A square mast hangs from a slewing ring under a trolley and turns with it. This part connects the mast's outer tube to the ring.

Datum: the turning axis and the lower face of the ring's outer race.
- Ring: race bore 608 mm, sixteen M12 threads on a 640 mm circle. The inner race's lower face is 10 mm higher. The mast must be centred to about 0.1 mm.
- Tube: 380 mm square, corner radius 20 mm, passing through. Eight 10 mm gussets brace the part from below, 160 mm either side of each face's middle, reaching 72 mm from the face.
- A rubber lip of 678 mm bore rubs on the part's rim, 14 to 17 mm below the datum.
- Load: 12.5 kN hanging, 3.3 kN·m tilting, 6 kN·m peak turning.
- Twelve a year.

Welding will pull any plate out of flat, and the ring needs a true seat. So the flange is S355 plate, welded to the tube first and then faced on a milling machine. Four 6.5 mm holes on a 560 mm circle hold it for that cut.

The seat is 22 mm thick. Inside it a step 3 mm high and 607.9 mm across enters the race's 608 mm bore and centres the mast, 7 mm clear of the inner race. The rim is 680 mm, which gives the lip 1 mm of squeeze all round.

The 523 mm bore passes the tube's rounded corners, 520.8 mm across, with a gap of 1.1 mm at each. It is welded to the tube only there, and the gussets carry the load between. A 521 mm bore would be too tight for a bent tube: with a corner radius of 19 mm instead of 20, the tube is 521.7 mm across and wouldn't go in. Here it has 1.3 mm to spare. Before the bore is cut, the tube is still measured across both pairs of corners; if the greater figure is over 522 mm, the bore is made 1 mm larger than that. Equal shims at the four corners centre the flange on the tube for welding, as 1.1 mm to one side would take the lip's whole squeeze and more than the bolts' play.

Sixteen 13.5 mm holes take the M12 bolts. Tilting and weight add 1.3 + 0.8 = 2.1 kN on the worst one.

CAD program (CadQuery, mm):

```python
"""Neck flange. Z = 0 is its underside; the datum, the lower face of the ring's outer race, is at z = 22."""

import cadquery as cq

CLEAR = {5: 5.5, 6: 6.6, 8: 9, 10: 11, 12: 13.5, 16: 17.5, 20: 22}  # ISO 273 medium
RING_BALLS = 608
OUTER_PCD = 640
RING_BOLTS = 16
NECK_FLANGE_D, NECK_FLANGE_T, NECK_FLANGE_BORE = 680, 22, 523  # the bore takes a tube of up to 522 across its corners; shims centre it for welding
REGISTER = 3
REGISTER_PLAY = 0.1

RACE_PILOT_D = RING_BALLS - REGISTER_PLAY
FIXTURE_HOLE, FIXTURE_PCD, FIXTURE_HOLES = 6.5, 560, 4  # they hold the flange while it is faced

t = NECK_FLANGE_T + REGISTER
result = (
    cq.Workplane("XY")
    .circle(NECK_FLANGE_D / 2)
    .extrude(NECK_FLANGE_T)
    .faces(">Z")
    .workplane()
    .circle(RACE_PILOT_D / 2)
    .extrude(REGISTER)
    .faces(">Z")
    .workplane(origin=(0, 0, t))
    .tag("top")
    .hole(NECK_FLANGE_BORE)
    .workplaneFromTagged("top")
    .polarArray(OUTER_PCD / 2, 0, 360, RING_BOLTS)
    .hole(CLEAR[12])
    .workplaneFromTagged("top")
    .polarArray(FIXTURE_PCD / 2, 45, 360, FIXTURE_HOLES)
    .hole(FIXTURE_HOLE)
)
```
